A robot's head turns on one servo and nods on a second, and this piece carries the second on the first; 400 a year. Take the turning axis and the face of the lower servo's output disc as datum. The disc is 28 mm across, with four M3 threads on a 20 mm circle. The nodding servo is a 30 × 30 mm box, 38 long, lying crosswise and centred on the turning axis, with its own axis 26.5 mm above the disc. Its rear end face has M3 threads at 9 mm to each side, 8 above its axis, and one more at 9 to the right, 4 below, as one looks at that face. Everything turns by 90° each way inside a cup of 39 mm radius. Crews grab the head: allow 50 N sideways at its top, 275 mm above the disc.

An L is enough: a foot on the disc and an upright behind the servo. It is laser cut from mild steel and folded once, which suits 400 a year without tooling.

The sideways grab sets the thickness. 50 N acting 270 mm above the foot gives 13.5 N m at the bend. In a strip 35 mm wide and 5 thick that is 93 MPa. At 3 mm it would be about 260 MPa, past the steel's yield.

The upright stands 19 mm off the turning axis, so the servo's 38 mm length comes out centred over it. The farthest corner is 30 mm from the axis and turns freely in the cup. The four foot screws are countersunk, with their heads just below the surface, so nothing stands up under the servo, which clears the foot by 6.5 mm.

The inside bend radius equals the sheet's thickness. The holes are drilled in a jig, and the piece is zinc plated.

CAD program (FreeCAD, mm):

```python
"""Neck bracket, where it sits in the robot: the turning axis stands at x = 0, y = 6, and the disc's face lies at z = 1250.5."""

import math
import FreeCAD as App
import Part
from FreeCAD import Vector

X, Y, Z = Vector(1, 0, 0), Vector(0, 1, 0), Vector(0, 0, 1)
NECK_Y, NOD_Z = 6, 1277
CLEAR = {2: 2.4, 2.5: 2.9, 3: 3.4, 4: 4.5, 5: 5.5, 6: 6.6}
SUNK_HEAD = 2.24  # ISO 10642 head over its thread
NECK_FLOOR = 1247
HEAD_WALL = 2.5
HORN = (28, 6)
HORN_PCD = 20
NOD_SERVO, NOD_HOLES, NOD_SHEET, NOD_WIDTH = (38, 30), [(-9, -4), (-9, 8), (9, 8)], 5, 35


def around(d, count, first=0):
    return [(d / 2 * math.cos(math.radians(first + k * 360 / count)), d / 2 * math.sin(math.radians(first + k * 360 / count))) for k in range(count)]


def passing(at, way, size, depth, sunk=None):
    """A clearance hole; with sunk, countersunk for a head that lies so far under the surface."""
    r = CLEAR[size] / 2
    if sunk is None:
        return Part.makeCylinder(r, depth + 2, at - way, way)
    sink = size * SUNK_HEAD + 2 * sunk
    low = sink / 2 - r
    mouth = Part.makeCone(sink / 2 + 1, r, low + 1, at - way, way)
    return mouth.fuse(Part.makeCylinder(r, depth + 1 - low, at + way * low, way))


PAN_TOP = NECK_FLOOR - HEAD_WALL
HORN_TOP = PAN_TOP + HORN[1]


def nod_fold():
    y = NECK_Y - NOD_WIDTH / 2
    end, top = HORN[0] / 2 + 2, NOD_Z + NOD_SERVO[1] / 2
    back, front = -NOD_SERVO[0] / 2 - NOD_SHEET, -NOD_SERVO[0] / 2
    low, high = HORN_TOP, HORN_TOP + NOD_SHEET
    inner, outer = NOD_SHEET, 2 * NOD_SHEET  # bend radii
    cx, cz = front + inner, high + inner

    def bend(radius, angle):
        a = math.radians(angle)
        return Vector(cx + radius * math.cos(a), y, cz + radius * math.sin(a))

    profile = Part.Wire([
        Part.LineSegment(Vector(end, y, low), bend(outer, 270)).toShape(),
        Part.Arc(bend(outer, 270), bend(outer, 225), bend(outer, 180)).toShape(),
        Part.LineSegment(bend(outer, 180), Vector(back, y, top)).toShape(),
        Part.LineSegment(Vector(back, y, top), Vector(front, y, top)).toShape(),
        Part.LineSegment(Vector(front, y, top), bend(inner, 180)).toShape(),
        Part.Arc(bend(inner, 180), bend(inner, 225), bend(inner, 270)).toShape(),
        Part.LineSegment(bend(inner, 270), Vector(end, y, high)).toShape(),
        Part.LineSegment(Vector(end, y, high), Vector(end, y, low)).toShape(),
    ])
    return Part.Face(profile).extrude(Y * NOD_WIDTH)


def nod_bracket_holes():
    return ([passing(Vector(x, NECK_Y + y, HORN_TOP + NOD_SHEET), -Z, 3, NOD_SHEET, 0.1) for x, y in around(HORN_PCD, 4, 45)]
            + [passing(Vector(-NOD_SERVO[0] / 2 - NOD_SHEET, NECK_Y + y, NOD_Z + z), X, 3, NOD_SHEET) for y, z in NOD_HOLES])


fold = nod_fold()
holes = nod_bracket_holes()

result = fold.cut(holes)
Part.show(result)
```
